The door side of a white robot body needs its outer skin. Datum: on the floor under the body's middle; x across, y toward the doors, z up, in mm.

- It continues the neighbouring shells from a seam at y = 140 (0.8 gap): front plane y = 252, half width at y = 0 252 at z = 210, 232 at 585 and 191 at 960, sides crowned to a radius of 1800. The top slopes down 15 degrees toward the front, from z = 856 at the seam, with 50 mm shoulders. Lower edge z = 228.
- Door leaves swing out through it: x = ±149.3, z = 289.5 to 451.5 and 514.5 to 766.5.
- Lock keys enter at x = ±28, z = 265 and 490.
- A camera 90 x 25 looks out at z = 799.5.
- Cooling air enters below the doors, where belts run close behind; air and sound leave above them.
- Separate blocks, bonded inside it, hold it: two are screwed onto the tray above the doors and carry its weight, two slip over pegs of the floor below, which only locate it.
- Wiped daily. 500 a year.

A skin about 600 mm high at 500 a year suits thermoforming: one mould side, white ABS, 3 mm wall. The openings are routed afterwards.

Both door windows are 303.6 mm wide and clear the leaves by 2.5 mm all round, also when these stand open. The web between them is 58 mm high and takes the upper pair of 11 mm key holes.

Air enters through 22 upright slots, 32 x 4 mm, too narrow for a finger to reach the belts. Above the doors there is no such risk, so two slots of 80 x 9 mm let air and sound out. The camera looks through a window of 96 x 24 mm.

The thinnest places are the 4 mm bars between the inlet slots and the 6.5 mm strip between the upper door and the outlets. Both need care in routing.

CAD program (FreeCAD, mm):

```python
"""Fascia."""

import math
import FreeCAD as App
import Part
from FreeCAD import Vector

SHEET = 3.04
END_CROWN, SIDE_CROWN = 1400, 1800
BODY_FRONT = 252
BODY_PLANS = {210: (252, -258, BODY_FRONT, 104, 86), 585: (232, -228, BODY_FRONT, 92, 70), 960: (191, -182, BODY_FRONT, 80, 56)}
FOOT_Z = 228  # lower edge of the white body
CREST, SLOPE, SHOULDER_R = (0, -150, 934), 15, 50  # the top falls toward the doors
WALL = 3
SEAM = 0.8
FRONT_SEAM_Y = 140
CAMERA = (90, 25, 25)
CAMERA_DROP = 10
TRAY_Z = 774
TRAY_TOP = TRAY_Z + SHEET
VENT, VENT_X, VENT_Z = (80, 9), 98, 780
INLET, INLET_Z, INLET_PITCH, INLET_COUNT = (32, 4), 257, 8, 11  # too narrow for a finger: the lower door belts run just behind
BAYS = {"lower": 285, "upper": 510}
LOW_H, TALL_H = 171, 261  # of the door frames. Bottles stand in the upper bay; with the flat bay below, both loads lie lowest
LEAF_INSET = 4.5
MODULE = 1
GEAR_TEETH = 60
PULLEY_TEETH = 24
BELT_TEETH = 100
BELT_PITCH = 3
BELT_SLANT = 22.5
BELT_SPAN = (BELT_TEETH - PULLEY_TEETH) * BELT_PITCH / 2
GEAR_X = MODULE * GEAR_TEETH / 2
PIVOT_X = GEAR_X + BELT_SPAN * math.cos(math.radians(BELT_SLANT))
LEAF_R = 14
DOOR_GAP = 2.5
LATCH_X = 28
LATCH_KEY_Z = -20
KEY_HOLE = 11
HIGH_CAMERA_Z = TRAY_TOP + CAMERA_DROP + CAMERA[2] / 2
HIGH_WINDOW = (96, 24)
CUT_DEPTH = 300


def pair(x, *ys):
    """Points at -x and +x for each y."""
    return [(side * x, y) for y in ys for side in (-1, 1)]


def toward(center, point, distance):
    """The point that far from center, in the direction of another point."""
    return center + (point - center).normalize() * distance


def arc(center, start, end):
    """The shorter arc from start to end."""
    middle = toward(center, (start + end) * 0.5, (start - center).Length)
    return Part.Arc(start, middle, end).toShape()


def flipped(point):
    return Vector(-point.x, point.y, point.z)


def outline(plan, inset=0):
    """A plan: crowned rear and sides, a flat front and round corners."""
    half, rear, front, rear_r, front_r = plan
    end = Vector(0, rear + END_CROWN, 0)
    side = Vector(half - SIDE_CROWN, 0, 0)

    # centres of the right corners, the same for every inset
    front_y = front - front_r
    front_corner = Vector(side.x + math.sqrt((SIDE_CROWN - front_r) ** 2 - front_y ** 2), front_y, 0)
    end_r, side_r = END_CROWN - rear_r, SIDE_CROWN - rear_r
    distance = (side - end).Length
    along = (side - end).normalize()
    across = Vector(-along.y, along.x, 0)
    a = (end_r ** 2 - side_r ** 2 + distance ** 2) / (2 * distance)
    rear_corner = end + along * a + across * math.sqrt(end_r ** 2 - a ** 2)

    # where the right corners meet the rear, the side and the front
    p1 = toward(end, rear_corner, END_CROWN - inset)
    p2 = toward(side, rear_corner, SIDE_CROWN - inset)
    p3 = toward(side, front_corner, SIDE_CROWN - inset)
    p4 = Vector(front_corner.x, front - inset, 0)
    q1, q2, q3, q4 = [flipped(p) for p in (p1, p2, p3, p4)]
    return Part.Wire([
        arc(rear_corner, p1, p2),
        arc(side, p2, p3),
        arc(front_corner, p3, p4),
        Part.LineSegment(p4, q4).toShape(),
        arc(flipped(front_corner), q4, q3),
        arc(flipped(side), q3, q2),
        arc(flipped(rear_corner), q2, q1),
        arc(end, q1, p1),
    ])


def body(inset=0):
    """The white body as one solid, or what lies that far inside it."""
    wires = [outline(plan, inset).translated(Vector(0, 0, z)) for z, plan in BODY_PLANS.items()]
    solid = Part.makeLoft(wires, True, False, False, 8)
    above = Part.makeBox(1000, 1000, 500, Vector(-500, -500, -inset))
    above.Placement = App.Placement(Vector(*CREST), App.Rotation(Vector(1, 0, 0), -SLOPE))
    solid = solid.cut(above).Solids[0]
    top = max(solid.Faces, key=lambda f: f.CenterOfMass.z)
    return solid.makeFillet(SHOULDER_R - inset, top.Edges)


def between(low, high):
    """A box from corner to corner."""
    return Part.makeBox(*(b - a for a, b in zip(low, high)), Vector(*low))


def slot(length, width):
    """A slot along x, cut in the direction of y."""
    h, r = (length - width) / 2, width / 2
    a, b, c, d = Vector(-h, 0, -r), Vector(h, 0, -r), Vector(h, 0, r), Vector(-h, 0, r)
    wire = Part.Wire([
        Part.LineSegment(a, b).toShape(),
        Part.Arc(b, Vector(h + r, 0, 0), c).toShape(),
        Part.LineSegment(c, d).toShape(),
        Part.Arc(d, Vector(-h - r, 0, 0), a).toShape(),
    ])
    return Part.Face(wire).extrude(Vector(0, CUT_DEPTH, 0))


def window(z, width, height, radius):
    """A window with round corners, centred at height z."""
    box = Part.makeBox(width, CUT_DEPTH, height, Vector(-width / 2, 0, z - height / 2))
    return box.makeFillet(radius, [e for e in box.Edges if e.BoundBox.YLength > CUT_DEPTH / 2])


def vent_slots():
    return [slot(*VENT).translated(Vector(x, 0, z)) for x, z in pair(VENT_X, VENT_Z)]


def inlet_slots():
    upright = slot(*INLET).rotated(Vector(0, 0, 0), Vector(0, 1, 0), 90)
    return [
        upright.translated(Vector(x + (i - (INLET_COUNT - 1) / 2) * INLET_PITCH, 0, z))
        for x, z in pair(VENT_X, INLET_Z)
        for i in range(INLET_COUNT)
    ]


def door_windows():
    return [
        window(z + h / 2, 2 * (PIVOT_X + LEAF_R + DOOR_GAP), h - 2 * (LEAF_INSET - DOOR_GAP), 3.5)
        for z, h in zip(BAYS.values(), (LOW_H, TALL_H))
    ]


def high_window():
    return [window(HIGH_CAMERA_Z, *HIGH_WINDOW, 8)]


def key_holes():
    return [
        Part.makeCylinder(KEY_HOLE / 2, CUT_DEPTH, Vector(x, 0, z), Vector(0, 1, 0))
        for x, z in pair(LATCH_X, *(z + LATCH_KEY_Z for z in BAYS.values()))
    ]


shell = body().cut(body(WALL))
shell = shell.common(between((-300, FRONT_SEAM_Y + SEAM / 2, FOOT_Z), (300, 300, 1000)))
shell = shell.cut(door_windows())
shell = shell.cut(inlet_slots())  # air comes in below the doors
shell = shell.cut(vent_slots())  # air and sound leave above them
shell = shell.cut(high_window())
shell = shell.cut(key_holes())  # without power, a triangular key draws the latches

result = shell
Part.show(result)
```
